Job: keep a glass syringe in its holder, and let the user change it by hand.

Datum is the syringe axis at the holder's underside; y points back, away from the user. The holder is 10 mm high with its front face at y = -6. The barrel, 6.6 mm, enters from the front through a slit 6.7 wide. The barrel's flange, 11 mm across and 3 high, stands on the holder's top. The holder has an M3 thread in its front face at x = 14, z = 5, for a thumbscrew.

Keep below z = 20, where the plunger's slider stops, and above z = -8, where a side port leaves the barrel. Beside the flange an optical sensor, 6 mm high, lies on the holder's top; it begins at x = 7.3 and reaches forward to y = -5. The plunger wire, 0.5 mm, runs up the axis.

If the plunger sticks, it lifts the syringe with up to 40 N. Solvent drips are likely. We need 200 a year.

The latch bears on glass and gets wet with solvent, so it is milled from acetal. One piece does three jobs.

A 3 mm plate lies on the holder's front and closes the slit. At its foot a heel reaches back 2.7 mm, to y = -3.3, exactly the front of the barrel, and holds it in the slit. At its top a lip 3 mm thick reaches back 4 mm over the flange and stops 1.75 mm short of the plunger wire. The lip is 14 mm wide, so it ends at x = 7, 0.3 mm from the sensor; the thumbscrew's hole lets it shift by 0.2 mm.

The heel also hooks under the holder, 0.1 mm below it. When a stuck plunger lifts the syringe, the load goes from lip to heel and the thumbscrew does not have to carry it. Bending in the upright is 40 N × 3.75 mm over a 14 x 3 mm section, about 7 MPa. The top ends at z = 16, 4 mm below the slider. One 3.4 mm hole takes the thumbscrew.

The part in CadQuery (millimetres):

```python
"""Syringe latch."""

import cadquery as cq

HOLDER_T = 10
HOLDER_FRONT = -6
BARREL_D = 6.6
LATCH_SCREW_X = 14
SCREW_CLEAR_D = 3.4

LATCH_T, LATCH_HALF, LATCH_RIGHT, LATCH_HEEL, LATCH_LIP, FLANGE_H = 3, 7, 19, (-3, -0.1), (3, 4), 3

w, lip, top = LATCH_HALF, HOLDER_T + FLANGE_H, HOLDER_T + FLANGE_H + LATCH_LIP[0]


def upright(y):
    """The plane (x, z) at y; it looks to the front."""
    return cq.Workplane("XZ", origin=(0, y, 0))


plate = (
    upright(HOLDER_FRONT)
    .polyline([
        (-w, LATCH_HEEL[0]),
        (LATCH_RIGHT, LATCH_HEEL[0]),
        (LATCH_RIGHT, HOLDER_T),
        (w, HOLDER_T),
        (w, top),
        (-w, top),
    ])
    .close()
    .extrude(LATCH_T)
    .edges("|Y and >X")
    .fillet(2)
    .edges(cq.selectors.NearestToPointSelector((w, HOLDER_FRONT - LATCH_T / 2, HOLDER_T)))
    .fillet(2.5)
)

# the heel hooks under the holder and bears on the barrel
heel = (
    upright(HOLDER_FRONT)
    .moveTo(0, (LATCH_HEEL[0] + LATCH_HEEL[1]) / 2)
    .rect(2 * w, LATCH_HEEL[1] - LATCH_HEEL[0])
    .extrude(HOLDER_FRONT + BARREL_D / 2)
)

# lip over the flange
flange_lip = (
    upright(HOLDER_FRONT)
    .moveTo(0, (lip + top) / 2)
    .rect(2 * w, top - lip)
    .extrude(-LATCH_LIP[1])
)

screw_hole = (
    upright(HOLDER_FRONT)
    .moveTo(LATCH_SCREW_X, HOLDER_T / 2)
    .circle(SCREW_CLEAR_D / 2)
    .extrude(LATCH_T)
)

result = plate.union(heel).union(flange_lip).cut(screw_hole)
```
